A robot's battery box, 307 mm long and 216 wide, needs a fixed top that leaves the packs within reach. From the box's centre, its end walls are 10 mm thick and centred 148.5 mm to front and rear; its side walls are 2.3 mm sheet. Four packs lift out together or singly through the top: they fill 251 mm of the length, and reach from 31 mm left of the middle to 96 mm right. Their plugs need a hand's room on the left. A removable hatch seals on this top with a foam gasket 6 mm wide, and its four M4 thumb screws reach into the end walls 70 mm either side of the middle. Rain and hosing; 30 a year.

What is needed is a flat sealing frame with the largest opening that still carries a gasket. I laser-cut it from 5052-H32 sheet, 3.42 mm thick; it needs no bend and no machining, and is anodised black.

The opening is 255 x 194 mm. That leaves 2 mm at each end of the row of packs and 1 mm beside it, and opens the left side for the plugs. The side strips are then only 11 mm wide, which still holds the 6 mm gasket. They lie on the box's walls and overhang them by less than 9 mm, so the gasket's pressure hardly bends them.

At the ends the strips are 28 mm wide. Each has four 4.5 mm holes for the lid's own M4 screws, at 35 and 100 mm from the middle, and two at 70 mm that let the thumb screws through. The lid is 311 mm long and stands 2 mm over each end wall. It is bedded on all four walls in a flange sealant that stays soft: no screw draws it down along the sides, and bare metal there would let the hose in.

The model, in build123d:

```python
"""Box lid. x runs rearward from the robot's middle, and the box's centre is at x = 301.5; y points right, and z up from the lid's underside."""

import math
from build123d import *

CLEAR = {3: 3.4, 4: 4.5, 5: 5.5, 6: 6.6, 8: 9.0, 10: 11.0, 12: 13.5}
SPINE_END = 148
BOX_FRONT, BOX_REAR, BOX_HALF = SPINE_END, 455, 108  # the box's two ends, and half its width
BULKHEAD = 10
LID_THICK = 3.42
BOX_MOUTH = (127.5, 97)


def polar(radius, angle, centre=(0, 0)):
    return centre[0] + radius * math.cos(math.radians(angle)), centre[1] + radius * math.sin(math.radians(angle))


def tangent_normal(a, b):
    """The angle of the outward normal of the line that runs anticlockwise from circle a to circle b."""
    return math.degrees(math.atan2(b[1] - a[1], b[0] - a[0]) - math.asin((b[2] - a[2]) / math.dist(a[:2], b[:2]))) - 90


def wrap(circles):
    """The face inside a line drawn anticlockwise round circles (x, y, radius); a negative radius is an inside corner."""
    normals, edges = [tangent_normal(a, b) for a, b in zip(circles, circles[1:] + circles[:1])], []
    for k, (x, y, r) in enumerate(circles):
        before, after, (nx, ny, nr) = normals[k - 1], normals[k], circles[(k + 1) % len(circles)]
        sweep = (after - before) % 360 if r > 0 else -((before - after) % 360)
        if r:
            edges.append(Edge.make_three_point_arc(*(polar(r, before + sweep * t, (x, y)) for t in (0, 0.5, 1))))
        edges.append(Edge.make_line(polar(r, after, (x, y)), polar(nr, after, (nx, ny))))
    return Face(Wire(edges))


def outline(points, radius=0):
    """An anticlockwise polygon with rounded corners; a third number in a point is its own radius."""
    circles = []
    for before, point, after in zip(points[-1:] + points[:-1], points, points[1:] + points[:1]):
        here, r = Vector(point[:2]), point[2] if len(point) > 2 else radius
        back, on = (Vector(before[:2]) - here).normalized(), (Vector(after[:2]) - here).normalized()
        centre = here + (back + on).normalized() * (r / math.sin(math.radians(back.get_angle(on)) / 2))
        circles.append((centre.X, centre.Y, math.copysign(r, on.cross(back).Z)))
    return wrap(circles)


def panel(x0, x1, y0, y1, radius=0):
    return outline([(x0, y0), (x1, y0), (x1, y1), (x0, y1)], radius)


def half_section(*steps):
    """The half section of a round piece through points (diameter, z); a third number is a chamfer there."""
    plain, points = [Vector(s[0] / 2, 0, s[1]) for s in steps], []
    for k, step in enumerate(steps):
        near = (plain[k - 1], plain[(k + 1) % len(steps)])
        points += [plain[k] + (n - plain[k]).normalized() * step[2] for n in near] if len(step) > 2 else [plain[k]]
    return Face(Wire.make_polygon(points))


def slab(face, low, high, mode=Mode.ADD, on=Plane.XY):
    """Extrudes a face from low to high along a plane's normal."""
    extrude(on.offset(low) * face, amount=high - low, dir=on.z_dir, mode=mode)


def facing(way, points):
    """Places for holes and screws: z points out of the work."""
    return [Plane(origin=point, z_dir=way).location for point in points]


def above(z, points):
    return facing((0, 0, 1), [(*p, z) for p in points])


def cut_round(places, *steps):
    with Locations(*places):
        add(Solid.revolve(half_section(*steps), 360, Axis.Z), mode=Mode.SUBTRACT)


def hole(places, diameter, depth):
    cut_round(places, (0, 0), (diameter, 0), (diameter, -depth), (0, -depth))


BULKHEAD_X = (BOX_FRONT + BULKHEAD / 2, BOX_REAR - BULKHEAD / 2)
BOX_MIDDLE = (BOX_FRONT + BOX_REAR) / 2
HATCH_SCREW_Y = 70
LID_SCREW_Y = (35, 100)
HATCH_SCREWS = [(x, s * HATCH_SCREW_Y) for x in BULKHEAD_X for s in (-1, 1)]
LID_SCREWS = [(x, s * y) for x in BULKHEAD_X for s in (-1, 1) for y in LID_SCREW_Y]


def box_mouth(outset):
    return panel(BOX_MIDDLE - BOX_MOUTH[0] - outset, BOX_MIDDLE + BOX_MOUTH[0] + outset, -BOX_MOUTH[1] - outset, BOX_MOUTH[1] + outset, 3 + outset)


with BuildPart() as lid:
    slab(panel(BOX_FRONT - 2, BOX_REAR + 2, -BOX_HALF, BOX_HALF, 2) - box_mouth(0), 0, LID_THICK)
    hole(above(LID_THICK, LID_SCREWS + HATCH_SCREWS), CLEAR[4], LID_THICK)

result = lid.part
```
